Inside a drone's wing, this rib takes two of the four screws of a boom with a lift motor at each end. Datum: y aft, z up from the wing's underside, mm.

- Wing section here: flat below; R50/17°, 10 flat, R7.5/117°, R35/32°, R200/14° round the nose at y -131, with 1 flats between the upper arcs; crest 34 high from y -62 to -40; then R400/13° and straight aft.
- Skins 0.8 thick, bonded on. A hollow leading edge, 2.6 thick, wraps the nose back to y -115 below and -119 above; the rib reaches into it.
- Spar tubes: 27 at (-50, 17) and 14 at (33, 13).
- Wiring passes at (-10, 17), up to 15 across.
- Rear web at y 64, 2 thick, slot 3.2 x 8.2 centred at z 10.
- M4 boom screws enter from below at y -72 and 50.
- One motor at 60 N pulls a screw with 113 N or pushes its seat with 143 N.
- 80 a year.

113 N on a thread is too much for a thin plywood edge, so this rib is a hardpoint: sintered PA12, 11 mm wide, with two M4 heat-set inserts in its underside. Over an insert's 8 mm length the pull is 113 N / (π × 5.6 × 8 mm²) = 0.8 MPa in the nylon.

Only the places that carry load keep the full width: a boss 12 mm long round each insert, full-height collars at both spars, and a rim under the skins for glue. Elsewhere the rib is recessed from both sides to a 3 mm web.

The spar holes have 0.2 mm of play, so the tubes slide through dry before bonding. An 18 mm hole passes the wiring, and a slot ahead of the main spar saves weight. A 3 mm tab at the back enters the web's slot and sets the rib square.

It is symmetric about its web, so it fits either wing. It stays unpainted under the skins.

CAD program (CadQuery, mm):

```python
"""Boom rib."""

import math
import cadquery as cq

PLAY = 0.2  # round printed and laser-cut pieces
BOND = 0.1  # glue line
LEAD_IN = 0.4  # chamfer on what is pushed home
INSERT_D = {3: 4, 4: 5.6}  # holes of standard heat-set inserts, by screw size
TIP_SEAM = 1250
SWEEP = 1.1
NOSE_ARCS, BACK_ARC, ARC_FLAT = [(50, 17), (7.5, 117), (35, 32), (200, 14)], (400, 13), 1
NOSE_FLAT = 10
NOSE_T = 2.6
CREST_Y = -40
CREST_FLAT = 10
SKIN_END = 72
SKIN = 0.8  # aircraft birch plywood with its grain at 45 degrees: skins and web are the box that bears the booms' twist
SPAR, REAR_SPAR = (-50, 17, 27, 25), (33, 13, 14, 12)  # y, z, tube outside and bore
RIB_T = 1.5
WEB_Y = 64
WEB_T = 2
RIB_TAB = (6, 14)
LEAD_HOLE = (-10, 17, 18)
BOOM_X = 610
SADDLES = (-72, 50)
SADDLE_SCREW = 30
BOOM_RIB_T, BOOM_RIB_WEB = 11, 3


def insert_hole(d, x, y, z, way):
    """The seat of a heat-set insert under a face at z that looks up (1) or down (-1), with room for the screw's tip."""
    r, depth = INSERT_D[d] / 2, 2 * d + 0.5
    profile = [(0, 0), (r + LEAD_IN, 0), (r, -way * LEAD_IN), (r, -way * depth), (0, -way * depth)]
    return cq.Workplane("XZ", origin=(x, y, z)).polyline(profile).close().revolve(360, (0, 0), (0, 1))


def crest_front(x):
    """Where the nose arcs end: the wing tapers by a flat on its crest."""
    return CREST_Y - CREST_FLAT - (TIP_SEAM - x) * math.tan(math.radians(SWEEP))


def wing_contour(x, inset, end):
    """The section at x, from y = end forward under the wing, round the nose and back to y = end: (y, z) points, two for a flat and three for an arc."""
    y, z, heading, runs = 0, inset, 0, []
    for k, (radius, angle) in enumerate((*NOSE_ARCS, BACK_ARC)):
        flat = {1: NOSE_FLAT, len(NOSE_ARCS): CREST_Y - crest_front(x)}.get(k, ARC_FLAT)
        if k:
            runs.append([(y, z), (y - flat * math.cos(heading), z + flat * math.sin(heading))])
            y, z = runs[-1][-1]
        turns = [heading + math.radians(angle) * share for share in (0, 0.5, 1)]
        runs.append([(y - (radius - inset) * (math.sin(a) - math.sin(heading)), z + (radius - inset) * (math.cos(heading) - math.cos(a))) for a in turns])
        (y, z), heading = runs[-1][-1], turns[-1]
    shift = CREST_Y - runs[-1][0][0]
    runs = [[(y + shift, z) for y, z in run] for run in runs]
    y, z = runs[-1][-1]
    return [[(end, inset), runs[0][0]], *runs, [(y, z), (end, z - (end - y) * math.tan(math.radians(BACK_ARC[1])))]]


def rib_body(x, inset=SKIN + BOND, end=WEB_Y):
    """The wing's section at x, as thick as the rib."""
    runs = wing_contour(x, inset, end)
    outline = cq.Workplane("YZ").moveTo(*runs[0][0])
    for run in runs:
        outline = outline.lineTo(*run[1]) if len(run) == 2 else outline.threePointArc(run[1], run[2])
    return outline.close().extrude(BOOM_RIB_T / 2, both=True)


def nose_zone(x, grow=0):
    """All ahead of the ends of the leading edge's tongues."""
    outer, inner = ((runs[2][0], runs[5][1]) for runs in (wing_contour(x, inset, SKIN_END) for inset in (-5, 5)))
    points = [(y + grow, z) for y, z in (outer[0], *inner, outer[1], (-200, 40), (-200, -10))]
    return cq.Workplane("YZ").polyline(points).close().extrude(BOOM_RIB_T / 2, both=True)


def nose_room(x, depth, grow=PLAY):
    """What the leading edge takes from a rib."""
    return nose_zone(x, grow).cut(rib_body(x, depth))


def rib_recess(x, bosses):
    """What is taken from the sides of a printed rib: all but its web, its rim, the collars of the spars and its bosses (y, z, length, height)."""
    recess = rib_body(x, SKIN + 1.6, WEB_Y - 1.5).cut(nose_room(x, NOSE_T + 1.6, 2))
    collars = [(y, z, d + 3, 50) for y, z, d, _ in (SPAR, REAR_SPAR)]
    for y, z, length, height in (*collars, *bosses):
        recess = recess.cut(cq.Workplane("XY").box(2 * BOOM_RIB_T, length, height).translate((0, y, z)))
    return recess.cut(cq.Workplane("XY").box(BOOM_RIB_WEB, 400, 100))


BOOM_RIBS = (BOOM_X - SADDLE_SCREW, BOOM_X + SADDLE_SCREW)
place = BOOM_RIBS[1]

x = place + BOOM_RIB_T / 2
rib = rib_body(x, SKIN + 0.02).cut(nose_room(x, NOSE_T + BOND))

# For the spars and the leads
for y, z, d in ((*SPAR[:2], SPAR[2] + PLAY), (*REAR_SPAR[:2], REAR_SPAR[2] + PLAY), LEAD_HOLE):
    rib = rib.cut(cq.Workplane("YZ").center(y, z).circle(d / 2).extrude(BOOM_RIB_T, both=True))
rib = rib.cut(cq.Workplane("YZ").center(crest_front(x) - 38, 15).slot2D(24, 14).extrude(BOOM_RIB_T, both=True))

rib = rib.cut(rib_recess(x, [(y, 0, 12, 24) for y in SADDLES]))
rib = rib.union(
    cq.Workplane("XY")
    .box(2 * RIB_T, WEB_T, RIB_TAB[1] - RIB_TAB[0], centered=(True, False, False))
    .translate((0, WEB_Y, RIB_TAB[0]))
)
for y in SADDLES:
    rib = rib.cut(insert_hole(4, 0, y, SKIN + 0.02, -1))

result = rib
```
